A 40 mm corrugated conduit follows one side of a moving arm link and must be held there at two places.
- Datum: the link's side face, at its mid-height. The face is flat for 16 mm above and below.
- Two M5 threads, 16 mm apart along the link, 7 mm above mid-height.
- The conduit's axis runs 36 mm out from the face and 25 mm below mid-height, which takes it past covers that stand 13 mm proud of the link.
- The conduit must be able to slide and twist a little as the arm moves.
- A tug of 50 N across the conduit.
- At one of the two places everything is upside down; one part should serve both.
- The screws must be reachable from the side.
- Indoors, wiped with disinfectant; 200 a year.

A ring on an offset foot is awkward to mill, and 200 a year don't pay for a mould, so it is sintered in PA12 and painted.

The ring has a 42 mm bore, 1 mm more than the conduit all round, so the conduit can slide. Its wall is 4 mm and its length 28 mm. The foot is 5 mm thick and 28 mm high, within the link's 32 mm flat.

The worst tug of 50 N pulls outwards and up at a slant, square to the line from the foot's upper edge to the conduit's axis. The axis lies 36 mm out from that edge and 39 mm below it, which makes a lever of 53 mm, and the screws sit 7 mm below the edge, so the two share about 380 N. Both lie above the top of the ring, and a key reaches them straight from the side. The clip is symmetrical along the link, so it can be fitted either way up.

The part in CadQuery (millimetres):

```python
"""Conduit clip. x runs along the link and z up from its mid-height; y = 0 is the link's middle, so the side face that carries the clip lies at y = -30."""

import cadquery as cq

LINK_W = 60
CONDUIT_D, CLIP_AT, CLIP_SCREW = 40, (-66, -25), (8, 7)

y, z = CLIP_AT
side = cq.Workplane("YZ").workplane(offset=-14)
ring = side.moveTo(y, z).circle(CONDUIT_D / 2 + 5).extrude(28)
bore = side.moveTo(y, z).circle(CONDUIT_D / 2 + 1).extrude(28)
screws = (
    cq.Workplane("XZ", origin=(0, -LINK_W / 2, CLIP_SCREW[1]))
    .pushPoints([(-CLIP_SCREW[0], 0), (CLIP_SCREW[0], 0)])
    .circle(5.5 / 2)
    .extrude(5)
)

clip = (
    side.polyline([
        (-LINK_W / 2, -14),
        (-LINK_W / 2, 14),
        (-LINK_W / 2 - 5, 14),
        (-LINK_W / 2 - 5, 0),
        (y, z + 22),
        (y, z),
    ])
    .close()
    .extrude(28)
    .edges("|X")
    .edges(cq.selectors.BoxSelector((-15, -LINK_W / 2 - 5.1, -1), (15, -LINK_W / 2 - 4.9, 15)))
    .fillet(2)
    .union(ring)
    .cut(bore)
    .cut(screws)
)

result = clip
```
